- Holds a robot's main cable bundle where it leaves a sealed wall, so that the twisting and pulling of the moving part never reaches the seal.
- Datum: the bundle's axis at the wall's flat front face. The bundle is 27 mm across and runs straight out from the wall.
- The seal fills a 60 mm hole around that axis.
- Two M5 threads in the wall, level with the axis, 53.5 and 89.5 to one side.
- The bundle should be held about 60 mm in front of the wall.
- When the wall is drawn off, bundle and this part come out with it through a window that reaches 125 to either side of the axis, 28 below and 95 above.
- Dry inside, some dust. 400 a year.

The bundle needs a support beside it, but screws cannot go that near: the seal's hole takes up the first 30 mm. An angle solves this. Its foot reaches 84 mm along the wall to both screws, and its upright stands 13.5 mm from the axis, so the bundle lies against it without a bend.

One strip of 3 mm galvanised sheet, laser cut and bent once over a 3 mm radius, is stiff enough and needs no paint. It is 36 mm wide, so it stays 18 mm above and below the axis and passes the window.

The upright is 80 mm long. Two slots of 12 × 4 mm, 16 apart, sit 62 mm from the wall. They lie along the bundle, so a cable tie threads through both and wraps it squarely. The foot has two 5.5 mm holes. Tumbling takes the burrs off, which matters where a tie and cables rub.

The model, in CadQuery:

```python
"""Tie arm.

The origin lies on the wall's front face, midway between the two screws; x points up and z out from the wall. The bundle's axis is at x = 0, y = -71.5.
"""

import cadquery as cq

CLEAR = {3: 3.4, 4: 4.5, 5: 5.5, 6: 6.6, 8: 9, 10: 11, 12: 13.5, 16: 17.5, 20: 22, 24: 26}
BRACKET_PITCH = 36

TIE_ARM_HEEL, TIE_ARM_L, TONGUE_W = -58, 80, 36
BRACKET_T = 3
BRACKET_TOE = 26
BRACKET_HOLES, TIE_DOWN = [(0, BRACKET_PITCH / 2), (0, -BRACKET_PITCH / 2)], 18

# The bent sheet
inside = TIE_ARM_HEEL + BRACKET_T
part = (
    cq.Workplane("YZ")
    .polyline([
        (TIE_ARM_HEEL, TIE_ARM_L),
        (TIE_ARM_HEEL, 0),
        (BRACKET_TOE, 0),
        (BRACKET_TOE, BRACKET_T),
        (inside, BRACKET_T),
        (inside, TIE_ARM_L),
    ])
    .close()
    .extrude(TONGUE_W / 2, both=True)
)
part = part.edges("|X").edges(cq.selectors.NearestToPointSelector((0, inside, BRACKET_T))).fillet(BRACKET_T)
part = part.edges("|X").edges(cq.selectors.NearestToPointSelector((0, TIE_ARM_HEEL, 0))).fillet(2 * BRACKET_T)

# The two screws of the bracket
part = (
    part.copyWorkplane(cq.Workplane("XY", origin=(0, 0, BRACKET_T)))
    .pushPoints(BRACKET_HOLES)
    .hole(CLEAR[5])
)

# The slots for the tie
part = (
    part.copyWorkplane(cq.Workplane("XZ", origin=(0, TIE_ARM_HEEL, TIE_ARM_L - TIE_DOWN)))
    .pushPoints([(-8, 0), (8, 0)])
    .slot2D(12, 4, 90)
    .cutBlind(-BRACKET_T)
)

result = part
```
